Two of these carry a 25 kg oven door, one at the top and one at the bottom of its carriage, so 1,600 are needed a year. Taking the hinge axis as datum, each holds a flanged plastic bush, 18 mm outside with a body 8 mm long, for a 16 mm journal. It is clamped against a block, 28 mm wide and centred on the same line, that starts 21 mm from the axis; the two M6 screws are 31 and 71 mm from the axis and 5 mm to one side of the line. The bottom one bears the door's weight, pulling it away from its block. A door forced past its stop, a bevel on the corner of each block, loads either bush sideways with 3.3 kN. The top one must shift 2 mm each way along the line to set the door upright; its block is welded to it and shifts with it. The bottom one is kept from shifting by a key welded across its face, 20 mm long along the line, 3 mm thick and centred 51 mm from the axis, which sits in a groove in its block. It is washed daily.

A flat bar does the job: 304 stainless, 8 mm thick to match the bush's body, 28 mm wide like the block. Laser cutting gives the outline, and the bush hole is reamed to 18 mm, since a cut edge is too rough for a press fit.

The end is rounded about the axis, which leaves 5 mm of metal round the bush. If the 3.3 kN acts square to the line, 31 mm from the first screw, it bends the bar with 102 Nm, about 125 MPa beside the slot there. The door's 245 N on the same lever gives 7.6 Nm, and across the slot (21.4 mm of width left) about 33 MPa.

Both screw holes are slots, 6.6 mm wide with 4 mm of movement along the line. They give the top hinge its adjustment, and one piece serves at both ends, since the key, not the screws' friction, stops the bottom one from sliding in its slots. The top one needs no key: the door pushes its block one way and its bush the other, and the weld between block and bracket takes both.

The part in CadQuery (millimetres):

```python
"""Hinge bracket."""

import cadquery as cq

HINGE_T = 8
HINGE_X = -29
HINGE_Y = -53
BRACKET_W = 28
BRACKET_END = 52
HINGE_SLOT = 4
BRACKET_SCREW_X = (2, 42)
BRACKET_SCREW_Y = -48
HINGE_BUSH_D = 18
BRACKET_HOLES = [(x - HINGE_X, BRACKET_SCREW_Y - HINGE_Y) for x in BRACKET_SCREW_X]

bracket = (
    cq.Workplane("XY")
    .box(BRACKET_END - HINGE_X, BRACKET_W, HINGE_T, centered=(False, True, False))
    .edges("|Z and >X")
    .fillet(5)
    .union(cq.Workplane("XY").circle(BRACKET_W / 2).extrude(HINGE_T))
    .faces(">Z")
    .workplane(origin=(0, 0, 0))
    .hole(HINGE_BUSH_D)
    .pushPoints(BRACKET_HOLES)
    .slot2D(HINGE_SLOT + 6.6, 6.6)
    .cutThruAll()
)

result = bracket
```
